Two joints of each robot arm need a cover over their electronics, 80 a year, to keep out classroom dust and come off easily for service. The housing ends in a Ø108 rim with a Ø101 bore 6 mm deep; measured outward from that rim, three M3 standoffs on Ø64 end at 48.2 mm, a Ø88 board lies below them and the wiring rises to 50.4 mm. The cover must stay within Ø108 and 55 mm from the rim, since the shoulder sweeps close past a post.

A cup that stands 54 mm from the rim clears the wiring by 0.6 mm under its 3 mm roof and stays inside the limit. At 80 a year a mould doesn't pay, so it is printed in PA12 powder, which also forms the groove and inner bosses in one go.

A Ø100.6 lip enters the housing's bore. Its groove takes a 1.5 mm O-ring: the gap from groove floor to bore is 1.23 mm, so the cord is squeezed by 18 %. Three Ø10 bosses rest on the standoffs, and the screw heads sink 3.2 mm, with 2.6 mm of plastic left under them.

The O-ring grips when the cap has sat for a while. Two notches in the rim, 8 mm wide, let a screwdriver lift it.

The part in CadQuery (millimetres):

```python
"""Shoulder cap. z runs outward from the housing's front face; the rim that the cap sits on is at z = 118."""

import cadquery as cq

CLEAR = {3: 3.4, 4: 4.5, 5: 5.5, 6: 6.6, 8: 9.0}
LEAD_IN = 0.5
EDGE = 0.3
BALL_W = 7
BRAKE_H = 18
STANDOFF_H = 10
SHORT_STANDOFF_H = 7  # under the large joints' encoder board
PCB_T = 1.6


class LARGE:  # J1 to J3: size 25 gear, RB5013 main bearing, 6805 motor bearings, 6703 on the wire tube, 4 mm2 cores
    gear_end = 56
    stack = 38
    cam_hub, collar_gap, collar_w = 3.5, 0.5, 1
    floor_gap, floor_t, encoder_post = 1, 11, SHORT_STANDOFF_H
    brake_pcd = 64

    ball_z = gear_end + cam_hub
    ball_end = ball_z + BALL_W
    collar_z = ball_end + collar_gap
    stack_z = collar_z + collar_w
    stack_end = stack_z + stack
    floor_z = stack_end + floor_gap
    brake_z = floor_z + floor_t
    brake_end = brake_z + BRAKE_H
    encoder_z = brake_end + encoder_post
    board_z = encoder_z + PCB_T + STANDOFF_H
    top_z = board_z + PCB_T + STANDOFF_H


REGISTER_STEP, REGISTER_DEPTH = 7, 6  # the seat of a cap's lip


class J1:
    joint = LARGE
    d = 108
    length = 118


class CAP:
    wall = 3
    edge = 4
    crown = 5.8
    lip_play = 0.4
    lip_wall = 2.4
    cord = 1.5
    squeeze = 0.18
    boss_d = 10
    sink = 3.2


class PRY_NOTCH:  # two in each cap's rim, for a screwdriver
    width = 8
    depth = 2
    height = 1.5


def cap_groove(h):
    """The O-ring groove's diameter and middle."""
    return h.d - REGISTER_STEP - 2 * (1 - CAP.squeeze) * CAP.cord, h.length - REGISTER_DEPTH / 2


h = J1

s, c = h.joint, CAP
end, lip, (root, middle) = s.top_z + c.crown, h.d - REGISTER_STEP - c.lip_play, cap_groove(h)
tip, bore = h.length - REGISTER_DEPTH + 0.5, lip - 2 * c.lip_wall
inside = h.d / 2 - c.wall

shell = (
    cq.Workplane("XZ")
    .moveTo(0, end)
    .lineTo(h.d / 2 - c.edge, end)
    .tangentArcPoint((c.edge, -c.edge), relative=True)
    .lineTo(h.d / 2, h.length + EDGE)
    .lineTo(h.d / 2 - EDGE, h.length)
    .lineTo(lip / 2, h.length)
    .lineTo(lip / 2, middle + 1.1)
    .lineTo(root / 2, middle + 1.1)
    .lineTo(root / 2, middle - 1.1)
    .lineTo(lip / 2, middle - 1.1)
    .lineTo(lip / 2, tip + LEAD_IN)
    .lineTo(lip / 2 - LEAD_IN, tip)
    .lineTo(bore / 2, tip)
    .lineTo(bore / 2, h.length + 2)
    .lineTo(inside, h.length + 6)
    .lineTo(inside, end - c.wall - 2)
    .tangentArcPoint((-2, 2), relative=True)
    .lineTo(0, end - c.wall)
    .close()
    .revolve(360, (0, 0, 0), (0, 1, 0))
)

bosses = (
    cq.Workplane("XY", origin=(0, 0, s.top_z))
    .polarArray(s.brake_pcd / 2, 60, 360, 3)
    .circle(c.boss_d / 2)
    .extrude(c.crown - 1)
)

notches = (
    cq.Workplane("XY", origin=(0, 0, h.length))
    .polarArray(h.d / 2, 0, 360, 2)
    .box(2 * PRY_NOTCH.depth, PRY_NOTCH.width, PRY_NOTCH.height, centered=(True, True, False))
)

result = (
    shell.union(bosses)
    .copyWorkplane(cq.Workplane("XY", origin=(0, 0, end)))
    .polarArray(s.brake_pcd / 2, 60, 360, 3)
    .cboreHole(CLEAR[3], 6.2, c.sink)
    .cut(notches)
)
```
